A prosthetic hand clicks round in its forearm socket, and this ring is the half of the ratchet that stands still. Heights start at the coupling's end face. The socket keys it at 9.6 to 12.6 mm by three seats, open upward, for lugs 38 mm across, centred at −30, 90 and 210° and 60, 80 and 60° wide; below 8.9 mm the socket's bore takes 34 mm. A 30.7 mm barrel turns inside. Above, the cap's face at 13.06 mm has 28 radial vee notches of 120°, 0.75 mm deep. A wave spring, 31 × 32.4 mm, pushes up with 44 N at 10.8 mm. Below, a washer ends at 7.5 mm, and a cage, 7 mm high, has five 1.5 mm slots with floors at 4 mm, at −6.3, 11.7, 101.7, 173.7 and 191.7°, and the washer, 33.6 mm across, has a 1.9 mm notch over each; the ring must keep that cage from turning. It needs 1 mm of downward travel and a hold of about 0.7 N m, greased. For its release the hand is pushed in and turned to 180°; then it rises 1.5 mm, and the ring with it. Yearly need: 200.

One ring does three jobs: it keys to the socket, clicks against the cap and holds the cage. It is turned from 42CrMo4, then the lugs, notches and tangs are milled.

The top face repeats the cap's 28 notches. With flanks at 30° to the face and a radius of about 17 mm, 44 N gives 44 × tan 30° × 17 = 0.43 N m before friction. Friction in the notches and under the hand should bring it to about 0.7 N m, to be tested.

The bore is 30.8 mm, a running fit on the barrel, and opens to 32.6 mm below 10.8 mm to house the spring. The skirt ends at 8.5 mm, which leaves exactly 1 mm over the washer; a click uses 0.34 mm of it.

From the skirt, five tangs 1.4 mm wide and 0.7 mm thick reach down to 5 mm. They stand 2 mm deep in the cage at rest, so they stay engaged through every click, and are still 0.5 mm deep when the ring has risen at the release.

CAD program (FreeCAD, mm):

```python
"""Ratchet ring. Its three lugs key into the forearm's socket."""

import math
import FreeCAD as App
import Part
from FreeCAD import Vector

CAGE_D = 34
RACE_D = 30.7
RUN = 0.1  # play of the rings on the coupling body, on the diameter
BALLS = 20
BALL_PHASE = 0.15
RING_D, RING_Z, RING_STEP = 35.6, (8.5, 13.4), 9.9  # 1 mm over the washer: the travel of a click and of the release's push
WAVE_D, WAVE_TOP = 32.4, 10.8  # the wave spring presses with 44 N
LUG_D, LUG_Z = 38, (10.6, 12.6)
LUGS = ((-30, 60), (90, 80), (210, 60))  # direction and span; the wide one lets the ring into the socket one way only
CLICKS = 28
CLICK_DEPTH = 0.75
CLICK_ANGLE = 120
TANGS = [(k + BALL_PHASE + 0.5) * 360 / BALLS for k in (-1, 0, 5, 9, 10)]
TANG_W = 1.4
TANG_BOTTOM = 5
SEAM = 32  # direction of the ring's seam, clear of the lugs, clicks and tangs

ORIGIN = Vector(0, 0, 0)
AXIS = Vector(0, 0, 1)


def outline(*points):
    return Part.Face(Part.makePolygon([*points, points[0]]))


def turned(profile, start, span):
    """A solid of revolution about z through points (diameter, z), from a start angle over a span."""
    face = outline(*[Vector(d / 2, 0, z) for d, z in profile])
    return face.revolve(ORIGIN, AXIS, span).rotated(ORIGIN, AXIS, start)


def clicks(z, sign, phase):
    """The radial vee notches of the ratchet, cut from the face at z."""
    half = (CLICK_DEPTH + 0.2) * math.tan(math.radians(CLICK_ANGLE / 2))
    start, end = RACE_D / 2 - 0.5, LUG_D / 2 + 0.5
    vee = outline(Vector(start, 0, z + sign * CLICK_DEPTH), Vector(start, half, z - sign * 0.2), Vector(start, -half, z - sign * 0.2))
    notch = vee.extrude(Vector(end - start, 0, 0))
    return [notch.rotated(ORIGIN, AXIS, (k + phase) * 360 / CLICKS) for k in range(CLICKS)]


def ratchet_ring_profile():
    return [(WAVE_D + 0.2, TANG_BOTTOM), (CAGE_D, TANG_BOTTOM), (CAGE_D, RING_STEP), (RING_D, RING_STEP),
            (RING_D, RING_Z[1]), (RACE_D + RUN, RING_Z[1]), (RACE_D + RUN, WAVE_TOP), (WAVE_D + 0.2, WAVE_TOP)]


def lug(direction, span):
    """A lug, rooted 0.5 mm deep in the ring."""
    root = RING_D - 1
    profile = [(root, LUG_Z[0]), (LUG_D, LUG_Z[0]), (LUG_D, LUG_Z[1]), (root, LUG_Z[1])]
    return turned(profile, direction - span / 2, span)


part = turned(ratchet_ring_profile(), SEAM, 360)
part = part.fuse([lug(*span) for span in LUGS])
part = part.cut(clicks(RING_Z[1], -1, 0))

# Below the ring only the tangs stay
height = RING_Z[0] - TANG_BOTTOM
tang = Part.makeBox(LUG_D, TANG_W, height, Vector(0, -TANG_W / 2, TANG_BOTTOM))
waste = Part.makeCylinder(LUG_D / 2, height, Vector(0, 0, TANG_BOTTOM))
waste = waste.cut([tang.rotated(ORIGIN, AXIS, turn) for turn in TANGS])
part = part.cut(waste)

result = part
Part.show(result)
```
